To open a circuit breaker, a push button or a trip coil turns a 16 mm half-shaft by 17 degrees through a lever plate, and a spring must turn both back in about 6 ms; 1,500 plates a year. From the shaft's axis, with its flat upright, that flat lies 6 mm ahead and is 17 mm long, with an M5 screw in its middle; the button meets a stud, seated in a 6 mm hole 18 mm up; the coil's 6 mm pin pushes up with at most 70 N, 6 mm left of the middle, on a face 12 mm down, between 16 and 21 mm ahead. The spring pulls up with 13 N on a 4 mm post, 20 mm behind and 21 mm up, whose seat ends 14 mm to the right, and a stop screw touches the plate's front 35 mm up and 5 mm to the right.

Only 13 N on a 20 mm lever brings the half-shaft back, so the plate must be light. I cut and fold it from 3 mm aluminium 5052-H32. It weighs about 12 g; in steel it would be about 35 g, and the return slower.

One blank serves all four contacts. The 16 mm wide web lies on the shaft's flat and rises to 36 mm, just past the stop screw. At its foot a toe is folded forward to 26 mm, so the coil's pin stays on it through the whole swing. At the right a tail is folded back for the spring's post. The tail starts 14 mm up, which clears the round of the shaft by 6 mm.

The toe's load bends the web just below the flat: 70 N x 13.5 mm / 24 mm³ = 39 MPa, which is low for this alloy. The holes for stud and post are reamed, because both are pressed in.

CAD program (FreeCAD, mm):

```python
"""Trip plate. About the half shaft: the button pushes its stud, the trip solenoid lifts its toe, the spring lifts its tail."""

import FreeCAD as App
import Part
from FreeCAD import Vector

X = Vector(1, 0, 0)
FRONT = Vector(0, -1, 0)

BUTTON_X = 70
HALF_FLAT = 6
STRAP_T = 3  # the sheet's thickness
TRIP_W, TRIP_TOP, TRIP_TOE, TRIP_TAIL, TRIP_POST = 16, 36, (-26, -12), (28, 14, 28), (20, 21)  # about the half shaft; the tail's end, lower and upper edge
TRIP_STUD_Z = 18
TRIP_TAIL_X = TRIP_W / 2 + 2 * STRAP_T - BUTTON_X
POST_D = 4


def folded(t, start, corner, end):
    """The section of a sheet bent square along its middle line; the inside radius is one thickness."""
    back, on = (start - corner).normalize(), (end - corner).normalize()
    centre = corner + (back + on) * (1.5 * t)
    middle = (back + on).normalize()
    outside = Part.Arc(centre - on * (2 * t), centre - middle * (2 * t), centre - back * (2 * t))
    inside = Part.Arc(centre - back * t, centre - middle * t, centre - on * t)
    edges = [
        Part.makeLine(start - on * (t / 2), centre - on * (2 * t)),
        outside.toShape(),
        Part.makeLine(centre - back * (2 * t), end - back * (t / 2)),
        Part.makeLine(end - back * (t / 2), end + back * (t / 2)),
        Part.makeLine(end + back * (t / 2), centre - back * t),
        inside.toShape(),
        Part.makeLine(centre - on * t, start + on * (t / 2)),
        Part.makeLine(start + on * (t / 2), start - on * (t / 2)),
    ]
    return Part.Face(Part.Wire(edges))


def drill(piece, d, depth, way, *points):
    """Holes in the piece, from each point along way."""
    return piece.cut([Part.makeCylinder(d / 2, depth, p, way) for p in points])


web, (reach, sole), (end, low, high) = -HALF_FLAT - STRAP_T / 2, TRIP_TOE, TRIP_TAIL

side = -TRIP_W / 2
plate = folded(
    STRAP_T,
    Vector(side, web, TRIP_TOP),
    Vector(side, web, sole + STRAP_T / 2),
    Vector(side, reach, sole + STRAP_T / 2),
).extrude(X * TRIP_W)

tail = TRIP_TAIL_X + BUTTON_X - STRAP_T / 2
arm = folded(
    STRAP_T,
    Vector(0, web, low),
    Vector(tail, web, low),
    Vector(tail, end, low),
).extrude(Vector(0, 0, high - low))
plate = plate.fuse(arm).removeSplitter()

plate = drill(plate, 5.5, STRAP_T, FRONT, Vector(0, -HALF_FLAT, 0))
plate = drill(plate, 6, STRAP_T, FRONT, Vector(0, -HALF_FLAT, TRIP_STUD_Z))
plate = drill(plate, POST_D, TRIP_W, X, Vector(0, *TRIP_POST))

result = plate
Part.show(result)
```
